- Seals the joint between the two halves of an outdoor radio case on a drone, against rain and dust.
- Datum: centre of the joint.
- Both rims: 416 x 250 mm outside, corners R18, 4 mm wide.
- Six M4 screws cross the joint at (±195, ±112) and (0, ±115). Water can run down their holes from above.
- Round each screw the rim widens to a land that reaches 7 mm toward the inside.
- Metal rings, 10 mm across and 1.2 mm thick, sit round the screws and set the gap.
- The lid comes off for repairs, and the seal should then be usable again.
- 60 a year.

The rings fix the gap at 1.2 mm, so the sheet's thickness alone sets the squeeze. With 1.5 mm it is 0.3 mm, or 20 %: enough to take up small faults in the rims without crushing the rubber. I choose EPDM, which stands weather and springs back after the lid has been off.

One closed frame, 4 mm wide, follows the rims and has no joints to leak. The screws lie inside that frame, and their holes are open to the rain. So each gets an eye of 16 mm round a 10 mm hole for the ring. That leaves a 3 mm band between screw and radio. Two millimetres of it rest on the land, and the last one overhangs.

The sheet is laser-cut. At this number a cutting die would bring nothing, and the outline can follow the rims exactly.

The model, in CadQuery:

```python
"""Radio gasket."""

import cadquery as cq


def corners(x, y):
    return [(x, y), (-x, y), (-x, -y), (x, -y)]


CASE_LENGTH = 416
CASE_WIDTH = 250
CASE_R = 18
CASE_WALL = 4
GASKET_T = 1.5
GASKET_GAP = 1.2
LID_SCREWS = corners(195, 112) + [(0, 115), (0, -115)]
COLUMN_D = 14
GASKET_STOP = (10, 5, GASKET_GAP)  # the lid's screws clamp through these rings

opening = (
    cq.Workplane("XY")
    .rect(CASE_LENGTH - 2 * CASE_WALL, CASE_WIDTH - 2 * CASE_WALL)
    .extrude(GASKET_T)
    .edges("|Z")
    .fillet(CASE_R - CASE_WALL)
)
columns = cq.Workplane("XY").pushPoints(LID_SCREWS).circle(COLUMN_D / 2 + 1).extrude(GASKET_T)
stops = cq.Workplane("XY").pushPoints(LID_SCREWS).circle(GASKET_STOP[0] / 2).extrude(GASKET_T)

result = (
    cq.Workplane("XY")
    .rect(CASE_LENGTH, CASE_WIDTH)
    .extrude(GASKET_T)
    .edges("|Z")
    .fillet(CASE_R)
    .cut(opening)
    .union(columns)
    .cut(stops)
)
```
